This part closes the top of a quadcopter's 50 g camera unit and fastens it under the aircraft's belly, from which a user takes it by hand. Take z = 0 on the flat belly, y rearward. The belly skin is 1.2 mm thick, with 4.3 mm wide slots at x = ±14.5, from y = -45 to -39.15 and -7 to -1.15. An 8 mm wide slot runs from y = 29.85 into a 16 mm wide finger window, which starts at y = 36.4 and lets a nail reach into the slot. The unit goes up, then slides 4 mm rearward to mate its plug. The plug's body is 10 x 4 mm at y = -36 and has 3 mm pins toward the rear. A moulding stub, 5.5 mm across and up to 0.8 mm high, hangs from the belly at y = 2.

Below is a tray of 37 x 63 mm, y = -46 to 17, with its rim at z = -1.8. A board's top lies at z = -2.6, with 1.7 mm screws (3.2 mm heads) at x = ±13.5, y = -28 and 11.5. A full climb pulls with 1.1 N. Yearly need: 50,000.

A slide-and-lock motion suits hooks and one sprung tongue, all in a single ABS moulding. The plate is 1.8 mm thick. Four hooks, 4 mm wide, reach 3.4 mm over the belly skin with 0.05 mm of play. A window under each toe lets the mould's core form it, so the tool needs no slides.

The tongue is 10 mm wide and runs 18 mm past the plate. Its 0.9 mm barb has a square face at y = 30 that stops the unit from sliding forward. Bending it clear strains the root by about 1.5 × 1.8 × 0.9 / 13² = 1.4%, which ABS stands for occasional use. Nothing stops a user from bending it further. Square inside corners where the tongue meets the plate would raise the strain well above this sum and could start cracks, so each has a 1 mm radius, just over half the plate's thickness.

A recess 0.8 mm deep and 11.5 mm long takes in the moulding stub over the whole 4 mm slide. The screw heads sink into wells, so they stay below the sliding face. The wells' bosses reach 0.8 mm under the plate and clamp the board. A 10.4 x 7.4 mm window passes the plug with its pins.

The model, in CadQuery:

```python
"""Pod lid."""

import math
import cadquery as cq

WALL = 1.2
DRAFT = 1
SCREW_CLEAR = 2
WELL_D = 3.8
WELL_BOSS_D = 5.8
BELLY = -27.5
FLOOR = BELLY + WALL
THIN_BOARD = 0.8
SPRUE_Y, SPRUE_D, SPRUE_STUB = 2, 5.5, 0.8  # under the belly, where the pod's lid has a recess for its stub
BASE_Z, LID_T = BELLY, 1.8
BASE_W = 37
BASE_Y = (-46, 17)
BASE_R = 4
BASE_SCREWS = [(sx * 13.5, y) for y in (-28, 11.5) for sx in (-1, 1)]
GIMBAL_Z = -3.4
HOOKS, HOOK_W, HOOK_L, POD_SLIDE = [(sx * 14.5, y) for y in (-40, -2) for sx in (-1, 1)], 4, 1.6, 4
HOOK_PLAY = 0.05  # under the toes, and to the ends of their slots, which stop the pod before its plug bottoms
HOOK_WINDOWS, HOOK_UNDER = [(x, y + HOOK_L / 2 + POD_SLIDE / 2) for x, y in HOOKS], FLOOR - BASE_Z + HOOK_PLAY
TONGUE_W, TONGUE_L, TONGUE_BARB, TONGUE_BARB_Y = 10, 18, 0.9, 30
TONGUE_R = 1  # in the two inside corners at its root, where bending strains it most
POD_PLUG = (10, 4, 5.2)
POD_PLUG_Y = -36
POD_PIN_L = 3


def tan(degrees):
    return math.tan(math.radians(degrees))


def posts(spots, d, z0, z1):
    """Round bosses or cored holes: rooted at z0, d across at their free end z1."""
    high = abs(z1 - z0)
    cone = cq.Solid.makeCone(
        d / 2 + high * tan(DRAFT), d / 2, high, cq.Vector(0, 0, z0), cq.Vector(0, 0, 1 if z1 > z0 else -1)
    )
    return cq.Workplane("XY").pushPoints(spots).eachpoint(lambda loc: cone.moved(loc))


def pad(y, w, l, z0, z1, r, draft=DRAFT):
    """A rounded pad or window about (0, y): w by l at z0, drawn in toward z1."""
    plan = cq.Sketch().rect(w, l).vertices().fillet(r)
    return cq.Workplane("XY", origin=(0, y, z0)).placeSketch(plan).extrude(z1 - z0, taper=draft)


def across(points, w, x=0):
    """A side profile (y, z), extruded w wide about x."""
    return cq.Workplane("YZ", origin=(x, 0, 0)).polyline(points).close().extrude(w / 2, both=True)


def middle(span):
    return (span[0] + span[1]) / 2


def length(span):
    return span[1] - span[0]


under, boss_end = HOOK_UNDER, GIMBAL_Z + THIN_BOARD

lid = (
    pad(middle(BASE_Y), BASE_W, length(BASE_Y), -LID_T, 0, BASE_R)
    .union(pad(BASE_Y[1] + TONGUE_L / 2 - 2, TONGUE_W, TONGUE_L + 4, -LID_T, 0, 2))
    .edges()
    .filter(lambda e: abs(e.Center().y - BASE_Y[1]) < 0.1 and abs(abs(e.Center().x) - TONGUE_W / 2) < 0.1)
    .fillet(TONGUE_R)
)
lid = lid.cut(
    pad(SPRUE_Y + POD_SLIDE / 2, SPRUE_D + 2, SPRUE_D + 2 + POD_SLIDE, 0, -SPRUE_STUB, SPRUE_D / 2, draft=0)
)
lid = lid.union(
    across(
        [
            (TONGUE_BARB_Y, 0),
            (TONGUE_BARB_Y + 3, 0),
            (TONGUE_BARB_Y + 0.8, TONGUE_BARB),
            (TONGUE_BARB_Y, TONGUE_BARB),
        ],
        TONGUE_W - 3,
    )
)

# the core forms the hooks through them
lid = lid.cut(cq.Workplane("XY").pushPoints(HOOK_WINDOWS).rect(HOOK_W + 0.6, POD_SLIDE).extrude(-LID_T))
for x, y in HOOKS:
    back, front = y - HOOK_L / 2, y + HOOK_L / 2
    toe = front + POD_SLIDE - 0.6
    lid = lid.union(
        across(
            [
                (back, 0),
                (front, 0),
                (front, under),
                (toe - 0.8, under),
                (toe, under + 0.4),
                (toe, under + WALL),
                (back, under + WALL),
            ],
            HOOK_W,
            x=x,
        )
    )

lid = lid.cut(
    cq.Workplane("XY")
    .center(0, POD_PLUG_Y + POD_PIN_L / 2)
    .rect(POD_PLUG[0] + 0.4, POD_PLUG[1] + POD_PIN_L + 0.4)
    .extrude(-LID_T)
)
lid = lid.union(posts(BASE_SCREWS, WELL_BOSS_D, -LID_T, boss_end))
lid = lid.cut(posts(BASE_SCREWS, WELL_D, 0, boss_end + 1))
lid = lid.cut(cq.Workplane("XY").pushPoints(BASE_SCREWS).circle(SCREW_CLEAR / 2).extrude(boss_end))

result = lid
```
